A varistor in a surge module can overheat when it wears out. This part holds it and walls its front plate, an electrode, off from a spring leaf that is soldered to the plate's larger pad. When the solder melts, the leaf lifts and a moving insulator slides across the front, between leaf and pad.

Datum: the varistor's centre is y = 0, z = 0. The sliding surface is x = 0, with the varistor on the negative side.
- Stack: a 34 × 34 × 3 mm disc between two 0.76 mm plates, to be sealed in poured resin.
- Front plate: two pads rise 1.1 mm from it with 45° flanks. One is 10 × 4.5 mm on top, centred at y = 3, z = 1.25. The other is 2 mm across, at y = -12.1, z = -2. Both must be reachable from the front.
- Rear plate: its tab, 0.76 × 8 mm, comes forward at y = 18.6, z = -6.5.
- Housing: two ribs, 1.4 mm thick at the root and 1.2 mm at the end, end on the front surface at y = -15.4 and 17.1.
- Room: y = -20 to 22, z = -19 to 19.3, 9.4 mm deep behind the sliding surface.

Solder on the larger pad melts at 138 °C. 60,000 a year.

The frame must keep its shape while solder melts at 138 °C beside it, so I mould it in flame-retardant, glass-filled PBT. Polycarbonate softens near that temperature.

It is an open tray with a 1.2 mm floor and, after draft, 1.13 mm walls, 7.6 mm deep overall. The inside measures 37 × 35 mm at the floor, which leaves at least 0.5 mm round the disc for resin. The stack is 4.5 mm thick in 6.4 mm of depth, so resin can cover the rear plate as well.

The floor's front is the sliding surface. With the front plate on its back, the 1.1 mm pads end 0.1 mm below that surface, which is room for a film of solder. The two windows clear the pads' sloping flanks by 0.2 mm, and the plate shuts them from behind when the resin is poured. A slot of 1 × 8.2 mm passes the rear plate's tab. The front plate doesn't reach this slot, and resin can seep through the 0.1 mm gap round the tab, which must stay clean for soldering. The gap must be sealed before the resin is poured, with a soft seal in the fixture. A bead of adhesive could hold the tray off the housing's rib, which ends only 0.4 mm from the slot.

Two small lugs on the front stand against the outer sides of the housing's ribs and fix the tray along y, with 0.1 mm of play either way.

CAD program (CadQuery, mm):

```python
"""Inner frame. Heat-proof tray for the varistor. Its floor walls the electrode off from the leaf, but for two windows.

The origin is the module's, not the brief's datum: here the varistor's centre is at y = 28, z = -11
and the sliding surface at x = -0.605.
"""

import cadquery as cq

RIB = 1.4
DRAFT = 0.6
PLAY = 0.2
CU, BRASS = 0.76, 1.21  # strip of the electrodes, half-hard strip of the terminals
MOV = 34
MOV_Y = 28
MOV_Z = -11
BED = -BRASS / 2  # face of the inner frame: the terminals lie on it and the slider runs on it
FRAME_T = 1.2
FRAME_D = 7.6
FRAME_GAP = 0.5
PLATE_X = BED - FRAME_T
LINE = -17.5  # z
BLADE_W = 8
LAP_Y = 47
TRIP_Y = 31  # middle of leaf and slider
FUSE_W = 10
FUSE_FOOT = (-12, -7.5)
ALLOY_T = 0.1
STATUS_Y = 15.9
STATUS_Z = -13
STATUS_PAD = 2
PAD_H = FRAME_T - ALLOY_T  # raised pads of the electrode
CUP_Y = 9.3
CUP_D = 7.8
WING_Y = 13.5
FRONT_RIB = WING_Y - PLAY - RIB / 2
REAR_RIB = TRIP_Y + CUP_Y + CUP_D / 2 + PLAY + RIB / 2


def rounded_rect(width, height, r):
    return cq.Sketch().rect(width, height).vertices().fillet(r)


# inside of the inner frame
TRAY = MOV_Y - MOV / 2 - FRAME_GAP, LAP_Y + FRAME_GAP  # y
TRAY_Y = sum(TRAY) / 2
TRAY_L = TRAY[1] - TRAY[0]
TRAY_W = MOV + 2 * FRAME_GAP

FOOT_Z = sum(FUSE_FOOT) / 2
FOOT_W = FUSE_FOOT[1] - FUSE_FOOT[0]
WINDOW_GAP = PAD_H + PLAY

body = (
    cq.Workplane("YZ", origin=(BED - FRAME_D, TRAY_Y, MOV_Z))
    .placeSketch(rounded_rect(TRAY_L + 2 * FRAME_T, TRAY_W + 2 * FRAME_T, 1 + FRAME_T))
    .extrude(FRAME_D, taper=DRAFT)
)
cavity = (
    cq.Workplane("ZY", origin=(PLATE_X, TRAY_Y, MOV_Z))
    .placeSketch(rounded_rect(TRAY_W, TRAY_L, 1))
    .extrude(FRAME_D - FRAME_T, taper=-DRAFT)
)

fuse_window = (
    cq.Workplane("YZ", origin=(BED, TRIP_Y, FOOT_Z))
    .placeSketch(rounded_rect(FUSE_W + 2 * WINDOW_GAP, FOOT_W + 2 * WINDOW_GAP, 0.5 + PAD_H))
    .extrude(-FRAME_T)
)
status_window = (
    cq.Workplane("YZ", origin=(BED, STATUS_Y, STATUS_Z))
    .circle(STATUS_PAD / 2 + WINDOW_GAP)
    .extrude(-FRAME_T)
)
blade_slot = (
    cq.Workplane("YZ", origin=(BED, LAP_Y - CU / 2, LINE))
    .rect(1, BLADE_W + PLAY)
    .extrude(-FRAME_T)
)

# lugs astride the shell's ribs
lug_offset = (RIB + FRAME_T) / 2
lugs = (
    cq.Workplane("YZ", origin=(BED, 0, 0))
    .pushPoints([(FRONT_RIB - lug_offset, -7), (REAR_RIB + lug_offset, -7)])
    .rect(FRAME_T, 4)
    .extrude(RIB, taper=DRAFT)
)

result = body.cut(cavity).cut(fuse_window).cut(status_window).cut(blade_slot).union(lugs)
```
